- Holds a bicycle chain while a screw pushes out its pin. 200,000 a year.
- Datum: screw axis, from the body's back face. Screw M6 x 1; its 3.3 mm tip projects 8 mm beyond the thread.
- Chain: rollers 7.75, pins 3.6, inner width from 2.2, outer width 5.3 to 7.4 mm. Stiff links must also be eased.
- A 5 mm rod lever hinges on a 2.5 x 10 mm spring pin. Shut, it lies parallel to the screw, 24.2 mm away; open, it needs a stop.
- Folded, the body lies between plates 5.85 mm to one side of the axis and 28.15 mm to the other. The nearer plate's lower edge, about 2.6 mm above the axis, must stop it. Length: 37 mm at most.
- Load: 3 kN between thread and chain; 100 N on the lever.
- Rain and salt.

The 3 kN tries to open the body, so its back decides the strength. A spine deepens the back from 4.4 to 5.8 mm. The force acts 7.4 mm from the section's centre: 22 N m on 48 mm³, plus the direct pull, is about 515 MPa. The boss corner is rounded to 1.5 mm, where the stress peaks. Hardened 42CrMo4 is needed.

The boss gives 10 mm of thread. The chain bears on an end wall 4.6 mm thick at the screw axis and 5.3 mm towards the arm, with a 4.2 mm groove for the leaving pin. Near it, two prongs 1.2 mm thick locate a roller in an 8 mm seat. A second rib, 1.9 mm thick, fits between the inner plates to ease stiff links.

The arm reaches 27 mm, just short of the far plate. Its 5.2 mm slot holds the lever closely, with a ledge for shut and an end wall for open. A toe reaches under the near plate as the stop.

Lost-wax casting forms all this; thread and pin hole are cut afterwards, and the body is painted black.

CAD program (CadQuery, mm):

```python
"""Breaker body."""

import math

import cadquery as cq

PUSH_D = 6
BODY_L = 30.4
BODY_T = 10.5
BACK_Y = 9
NOSE_X = 29
CROWN_Y = 5
CROWN_R = 20
ARM_X, ARM_Y, CROOK_R, CORNER_R, BODY_R = 21.5, 27, 6, 1.5, 0.8
SPINE_X, SPINE_Y, SPINE_TAPER = 2, 10.4, 40  # deepens the back, which the push bends
TOE_X, TOE_Y, TOE_Z, TOE_T = 5, 8, 2.6, 1.6  # lies under the near plate: it stops the folded breaker, and keeps its arm from dropping
BOSS_L, BOSS_SINK, WALL_X = 10, 6.6, 25.1
BOSS_ROOT = 1.5  # a fuller root where the back is bent most
WALL_GAP, RIB_T = 2.4, 1.2
EASE_X, EASE_T = 15.5, 1.9  # the rib that eases stiff links goes between plates 2.18 apart
RIB_Y, RIB_R, ROOT_R, SIDE_Y = 0.8, 0.5, 0.5, 6
FLOOR_Y, SEAT_D, EXIT_W = 4.6, 8, 4.2  # under the link, round its roller, for its pin
PIN_X, PIN_Y, PIN_SINK = 24.2, 24.2, 3.1
PIN_D = 2.5
LEVER_D = 5
SLOT_W = 5.2
SLOT_R = 0.5
SLOT_ROOM = 3.8
LEDGE_X = 20.5  # the shut lever lies on this ledge, parallel to the screw


def chain_rib(thickness):
    """Two round-nosed prongs that take one roller between them."""
    seat = cq.Workplane("YZ").circle(SEAT_D / 2).extrude(thickness, both=True)
    return (
        cq.Workplane("XY", origin=(0, RIB_Y, 0))
        .box(thickness, SIDE_Y - RIB_Y, BODY_T, centered=(True, False, True))
        .edges("|Z and <Y")
        .fillet(RIB_R)
        .cut(seat)
    )


half = BODY_T / 2
slot = (
    cq.Workplane("XY")
    .moveTo(SLOT_ROOM, 0)
    .lineTo(SLOT_ROOM, BODY_T)  # the end wall stops the open lever
    .lineTo(SLOT_ROOM - BODY_T, BODY_T)
    .lineTo(SLOT_ROOM - BODY_T, LEVER_D / 2)
    .lineTo(-BODY_T, LEVER_D / 2)
    .lineTo(-BODY_T, -LEVER_D / 2)  # the ledge stops the shut one
    .lineTo(-math.sqrt(SLOT_ROOM**2 - (LEVER_D / 2) ** 2), -LEVER_D / 2)
    .threePointArc((0, -SLOT_ROOM), (SLOT_ROOM, 0))
    .close()
    .extrude(SLOT_W / 2, both=True)
    .faces("|Z")
    .edges()
    .fillet(SLOT_R)
)

body = (
    cq.Workplane("XY")
    .polyline([(NOSE_X, -half), (BODY_L, CROWN_Y), (BODY_L, ARM_Y), (ARM_X, ARM_Y), (ARM_X, BACK_Y), (0, BACK_Y), (0, -half)])
    .close()
    .extrude(half, both=True)
)
for x, y, radius in (
    (BODY_L, CROWN_Y, CROWN_R),
    (BODY_L, ARM_Y, CORNER_R),
    (ARM_X, ARM_Y, CORNER_R),
    (ARM_X, BACK_Y, CROOK_R),
    (0, BACK_Y, CORNER_R),
):
    body = body.edges(cq.selectors.NearestToPointSelector((x, y, 0))).fillet(radius)

# boss and end wall are round about the screw
body = body.intersect(
    cq.Workplane("YZ").center(ARM_Y, 0).slot2D(2 * ARM_Y + BODY_T, BODY_T).extrude(BODY_L)
)
# the rim of both sides and the round underside
body = (
    body.edges("not |Z")
    .filter(lambda e: e.geomType() != "LINE" or e.Center().y > 0.1)
    .fillet(BODY_R)
)

# the spine
body = body.union(
    cq.Workplane("ZX", origin=(0, BACK_Y, 0))
    .center(0, (SPINE_X + PIN_X) / 2)
    .rect(BODY_T - 2 * BODY_R, PIN_X - SPINE_X)
    .extrude(SPINE_Y - BACK_Y, taper=SPINE_TAPER)
)
# the ledge runs up the arm
body = body.union(
    cq.Workplane("ZX", origin=(0, BACK_Y, 0))
    .center(0, (LEDGE_X + PIN_X) / 2)
    .rect(LEVER_D - 2 * SLOT_R, PIN_X - LEDGE_X)
    .extrude(PIN_Y - BACK_Y)
    .edges("|Y")
    .fillet(SLOT_R)
)
toe = (
    cq.Workplane("YZ", origin=(TOE_X, 0, 0))
    .polyline([(0, TOE_Z), (-TOE_Y, TOE_Z), (-TOE_Y, TOE_Z - TOE_T), (0, -half)])
    .close()
    .extrude(BOSS_L - TOE_X)
    .edges("|X and <Y")
    .fillet(RIB_R)
)
body = body.union(toe)

# the chain's channel
floor_z = half - SIDE_Y + FLOOR_Y
body = body.cut(
    cq.Workplane("YZ", origin=(BOSS_L, 0, 0))
    .polyline([(-BODY_T, -half), (SIDE_Y, -half), (FLOOR_Y, -floor_z), (FLOOR_Y, floor_z), (SIDE_Y, half), (-BODY_T, half)])
    .close()
    .extrude(WALL_X - BOSS_L)
)
for x, thickness in ((EASE_X, EASE_T), (WALL_X - WALL_GAP - RIB_T / 2, RIB_T)):
    body = body.union(chain_rib(thickness).translate((x, 0, 0)))
for radius, start, end in ((BOSS_ROOT, 0, BOSS_L), (ROOT_R, EASE_X - EASE_T, WALL_X)):
    roots = cq.selectors.BoxSelector((start, FLOOR_Y - 0.1, -half), (end + 0.1, SIDE_Y, half))
    body = body.edges("#X").edges(roots).fillet(radius)

# the chain's pin leaves through the end wall
body = body.cut(
    cq.Workplane("YZ", origin=(WALL_X, 0, 0))
    .center(-BODY_T, 0)
    .slot2D(2 * BODY_T + EXIT_W, EXIT_W)
    .extrude(BODY_L)
)
body = body.cut(slot.translate((PIN_X, PIN_Y, 0)))
body = (
    body.copyWorkplane(cq.Workplane("XY", origin=(0, 0, half)))
    .pushPoints([(PIN_X, PIN_Y)])
    .cskHole(PIN_D, PIN_SINK, 90)
)
body = (
    body.copyWorkplane(cq.Workplane("ZY"))
    .pushPoints([(0, 0)])
    .cskHole(PUSH_D, BOSS_SINK, 90, depth=BOSS_L)
)

result = body
```
